This hub links a turnstile's bearing to the bar that carries a rider, and houses the turnstile's brake. Datum: the bearing's axis and top face; angles from the bar's seat end.

- Bearing's inner ring: bore 55, outside 87 mm, eight M5 threads on 65 mm, first at 22.5 degrees. Screws come down through the bar.
- Fixed drum: 127 mm, from the datum to 14 mm below. A fixed flange lies under that.
- Bar: underside 10 mm above the datum. From 80 mm outward its 70 mm wide seat end dips 15 mm below. Two M8 screws come down 100 mm out, 45 mm each side.
- Brake at 233 degrees: a shoe 39.8 × 8.8 mm slides radially, centred 4.5 mm below. Its cam turns on an 8 mm pin at 81.7 mm radius, and rests on a 5 mm pin 6 mm further out and 11.1 mm anticlockwise.
- Shoe force 1,200 N; tilting 495 N·m.
- 40 a year.

The hub fills the height between flange and bar: 23 mm, from 13 mm below the datum to 10 mm above. It is milled from 6061 plate, because fork, window and ear make it far from round.

A 129 mm pocket clears the drum by 1 mm all round. Inside it, an 83 mm pad stands 1 mm proud and touches only the inner ring, so the fixed outer ring cannot rub. A 54.97 mm spigot centres the hub in the ring's bore.

Toward the seat, two prongs about 20 mm wide flank the bar with 0.05 mm of play a side. They take the two M8 screws and stop the bar from twisting on its small bolt circle.

For the brake, a 40 × 9 mm window through the rim guides the shoe with 0.2 mm of play. It runs on through a rounded ear, which so holds the cam's pin above and below.

CAD program (FreeCAD, mm):

```python
"""Turnstile hub. Ring over the drum, with a fork that carries the bar's seat end, and a window and an ear for the brake.

z = 0 is the hub's foot, 13 mm below the bearing's top face; SLEW_Z, HUB_Z and BRAKE_Z are heights above a level 32 mm below that face.
"""

import FreeCAD as App
import Part
from FreeCAD import Vector
from math import asin, atan2, cos, degrees, hypot, radians, sin

DOWEL_D = 5
TOP_PLATE_D = 158
DRUM_D = 127
SLEW_Z = 17
SLEW_H = 15
SLEW_BORE = 55
SLEW_D = 120
SLEW_PCD = (65, 105)
HUB_Z, HUB_H, FORK_L, FORK_BOLT = 19, 23, 165, (100, 45)
BAR_W = 70
BRAKE_ANGLE = 233
BRAKE_Z = 27.5
DRUM_SHOE_W = 40
DRUM_SHOE_H = 9
DRUM_SHOE_BACK = 70.7
WINDOW_R = 3.1
CAM_R = 9
CAM_THROW = 2
CAM_SET = 5
CAM_PIN = 8
CAM_BOSS = (13, 33, 16)
CAM_STOP_X = 6
CAM_AT = DRUM_SHOE_BACK + CAM_R + CAM_THROW * cos(radians(CAM_SET))
CLEAR = {3: 3.4, 4: 4.5, 5: 5.5, 6: 6.6, 8: 9, 10: 11}
UP = Vector(0, 0, 1)
DOWN = Vector(0, 0, -1)
BOTH = (-1, 1)


def turn(angle, x, y=0, z=0):
    """The point (x, y, z), turned about the z axis."""
    a = radians(angle)
    return (x * cos(a) - y * sin(a), x * sin(a) + y * cos(a), z)


def circle_of(pcd, angles, z):
    return [turn(a, pcd / 2, 0, z) for a in angles]


def evenly(count, first=0):
    return [first + 360 * k / count for k in range(count)]


def disc(d, z0, z1):
    return Part.makeCylinder(d / 2, z1 - z0, Vector(0, 0, z0))


def uprights(shape):
    """The edges that rise along z."""
    return [e for e in shape.Edges if abs(e.Vertexes[0].Z - e.Vertexes[-1].Z) > 0.01]


def brick(x0, x1, y0, y1, z0, z1, r):
    """A block between these planes, with upright corners of radius r."""
    block = Part.makeBox(x1 - x0, y1 - y0, z1 - z0, Vector(x0, y0, z0))
    return block.makeFillet(r, uprights(block))


def holes(points, d, depth, way=DOWN):
    return [Part.makeCylinder(d / 2, depth, Vector(*p), way) for p in points]


def tangents(wheels):
    """The straight runs of a loop that goes counter-clockwise round wheels (x, y, r); a wheel with a negative r presses on its back."""
    runs = []
    for (x0, y0, r0), (x1, y1, r1) in zip(wheels, [*wheels[1:], wheels[0]]):
        side = degrees(atan2(y1 - y0, x1 - x0) - asin((r1 - r0) / hypot(x1 - x0, y1 - y0))) - 90
        runs.append((Vector(x0, y0, 0) + Vector(*turn(side, r0)), Vector(x1, y1, 0) + Vector(*turn(side, r1))))
    return runs


def hull(wheels):
    """A face of all that lies inside such a loop."""
    runs = tangents(wheels)
    edges = []
    for (start, end), (onward, _), (x, y, radius) in zip(runs, [*runs[1:], runs[0]], [*wheels[1:], wheels[0]]):
        centre = Vector(x, y, 0)
        out = (end + onward) * 0.5 - centre
        middle = centre + out * (abs(radius) / out.Length)
        edges.append(Part.LineSegment(start, end).toShape())
        edges.append(Part.Arc(end, middle, onward).toShape())
    return Part.Face(Part.Wire(edges))


def cam_outline():
    """The eccentric and the two corners of the boss, as circles (x, y, r) about the pivot."""
    _, end, size = CAM_BOSS
    return [(*turn(180 + CAM_SET, CAM_THROW)[:2], CAM_R), (end - 2, 2 - size / 2, 2), (end - 2, size / 2 - 2, 2)]


def cam_stop():
    """The pin that the cam's flank rests on, about the pivot."""
    start, end = tangents([(x, y, r + DOWEL_D / 2) for x, y, r in cam_outline()])[-1]
    return (CAM_STOP_X, start.y + (end.y - start.y) * (CAM_STOP_X - start.x) / (end.x - start.x))


def on_ear(x, y, z=0):
    return turn(BRAKE_ANGLE, CAM_AT + x, y, z)


web, r, pivot, stop = SLEW_Z + SLEW_H - HUB_Z, TOP_PLATE_D / 2, on_ear(0, 0), cam_stop()
ear = hull([(*on_ear(x, y)[:2], radius) for x, y, radius in ((0, 0, CAM_R), (*stop, 6), (-CAM_R, stop[1], 6))])

part = disc(TOP_PLATE_D, 0, HUB_H).fuse(brick(0, FORK_L, -55, 55, 0, HUB_H, 6)).removeSplitter()
part = part.makeFillet(15, [e for e in uprights(part) if abs(abs(e.CenterOfMass.y) - 55) < 0.1 and e.CenterOfMass.x < r])
part = part.fuse(ear.extrude(Vector(0, 0, HUB_H))).removeSplitter()
rim = [e for e in uprights(part) if abs(hypot(e.CenterOfMass.x, e.CenterOfMass.y) - r) < 0.01]
rim.sort(key=lambda e: hypot(e.CenterOfMass.x - pivot[0], e.CenterOfMass.y - pivot[1]))
part = part.makeFillet(6.5, rim[:2])

part = part.cut(brick(r, FORK_L + 20, -BAR_W / 2 - 0.05, BAR_W / 2 + 0.05, 0, HUB_H, 7))
part = part.cut(disc(DRUM_D + 2, 0, web + 1))
part = part.fuse(disc(83, web, web + 1)).removeSplitter()
part = part.fuse(disc(SLEW_BORE - 0.03, web - 5, web)).removeSplitter()

drills = holes(circle_of(SLEW_PCD[0], evenly(8, 22.5), HUB_H), CLEAR[5], HUB_H - web)
drills += holes([(FORK_BOLT[0], side * FORK_BOLT[1], HUB_H) for side in BOTH], 8, HUB_H)
drills += holes([pivot], CAM_PIN, HUB_H, UP)
drills += holes([on_ear(*stop)], DOWEL_D, HUB_H, UP)
part = part.cut(drills)

window = brick(-DRUM_SHOE_W / 2, DRUM_SHOE_W / 2, -DRUM_SHOE_H / 2, DRUM_SHOE_H / 2, 0, r, WINDOW_R)
place = App.Placement(
    Vector(*turn(BRAKE_ANGLE, SLEW_D / 2, 0, BRAKE_Z - HUB_Z)),
    App.Rotation(Vector(*turn(BRAKE_ANGLE, 0, 1)), UP, Vector(*turn(BRAKE_ANGLE, 1)), "ZXY"),
)
part = part.cut(window.transformed(place.toMatrix()))

result = part.removeSplitter()
Part.show(result)
```
